At each end of a nine-tooth stator stack, something must carry the coils over the steel and keep them in place. The same part should serve both ends: 10,000 a year.

Datum: the stack's face z = 0, z outward, and the shaft axis; the first tooth points up at 90°. Teeth are 6.5 mm wide, 40° apart. The stack's bore is 35 mm, and the rotor must pass it. Slots end 26 mm out, measured along each tooth. Liners stand 2.5 mm out of the slots. Coils lie from 20.1 to 25.4 mm out, and build up to 4.5 mm thick over the tooth.

At one end a ring board, 1.6 mm thick, lies at z = 10.5, with a lead shroud on top. Both must be located 27 mm out, at 10°, 170° and 290°, and go on one way only. The housing's bore is 60.6 mm. The winding reaches 155 °C at 400 V mains; winding pulls the wire tight.

The part is an insulator, a winding former and a stand for the board, and moulding gives all three at once. PBT with 30 % glass, grade V0, stays stiff when hot and doesn't feed a flame.

Each tooth gets a saddle as wide as the steel and 3.5 mm high. Its top edges have a 1 mm radius, so the wire doesn't bend over a sharp corner. Toward the bore a fence 1.2 mm thick and 8.5 mm high keeps the coil off the rotor; the coil tops out at 8 mm. Its inner face stands 0.3 mm back from the 35 mm bore.

Behind the coils runs a nine-sided wall, 2 mm thick at its foot and 10.5 mm high, which carries the board. Its corners reach 29.8 mm from the axis, inside the housing's 30.3 mm.

Three 1.4 mm pegs, unevenly spaced, locate board and shroud. At the other end of the stack they stay unused, which costs less than a second mould. Walls taper by 0.7°, and the mould parts at z = 0.

The model, in CadQuery:

```python
"""End insulator."""

import math
import cadquery as cq

PLASTIC_DRAFT = 0.7
SLOTS = 9
TOOTH_W = 6.5
SLOT_IN = 19
SLOT_OUT = 26
TOP_TOOTH, HALF_SLOT = 90, 180 / SLOTS
CAP_T, CAP_H, CAP_WALL, CAP_FENCE, CAP_FENCE_W, CAP_EDGE = 3.5, 10.5, 2, 1.2, 10.5, 1
PEG_D, PEG_H, PEG_TEETH = 1.4, 4.6, (2, 5, 7)  # unevenly spaced: the winding board and the shroud go on one way only
PEG_AT = SLOT_OUT + CAP_WALL / 2
TEETH = [TOP_TOOTH + 2 * HALF_SLOT * k for k in range(SLOTS)]


def tan(angle):
    return math.tan(math.radians(angle))


def turned(x, y, angle):
    """The point x, y swung about the origin."""
    c, s = math.cos(math.radians(angle)), math.sin(math.radians(angle))
    return x * c - y * s, x * s + y * c


def ring_corners(flat):
    """Corners of the polygon with a flat at this distance behind every tooth."""
    return [turned(flat, flat * tan(HALF_SLOT), angle) for angle in TEETH]


def tooth_saddle():
    """Carries a coil over the end of a tooth along +x; its fence keeps the coil out of the bore."""
    middle = SLOT_IN - CAP_FENCE / 2
    saddle = (
        cq.Workplane("XY", origin=(middle, 0, 0))
        .box(SLOT_OUT + CAP_WALL / 2 - middle, TOOTH_W, CAP_T, centered=(False, True, False))
        .edges("|X and >Z")
        .fillet(CAP_EDGE)
    )
    fence = (
        cq.Workplane("XY", origin=(middle, 0, 0))
        .rect(CAP_FENCE, CAP_FENCE_W)
        .extrude(CAP_H - 2, taper=PLASTIC_DRAFT)
    )
    return saddle.union(fence)


PEGS = [turned(PEG_AT, 0, TEETH[k]) for k in PEG_TEETH]

# the wall behind the coils
cap = (
    cq.Workplane("XY")
    .polyline(ring_corners(SLOT_OUT + CAP_WALL))
    .close()
    .extrude(CAP_H, taper=PLASTIC_DRAFT)
)
room = (
    cq.Workplane("XY")
    .polyline(ring_corners(SLOT_OUT + CAP_H * tan(PLASTIC_DRAFT)))
    .close()
    .extrude(CAP_H + 1, taper=PLASTIC_DRAFT)
    .rotate((0, 0, 0), (0, 1, 0), 180)
    .translate((0, 0, CAP_H))
)
cap = cap.cut(room)

saddle = tooth_saddle()
for angle in TEETH:
    cap = cap.union(saddle.rotate((0, 0, 0), (0, 0, 1), angle))

pegs = cq.Workplane("XY", origin=(0, 0, CAP_H)).pushPoints(PEGS).circle(PEG_D / 2).extrude(PEG_H)
cap = cap.union(pegs)

result = cap
```
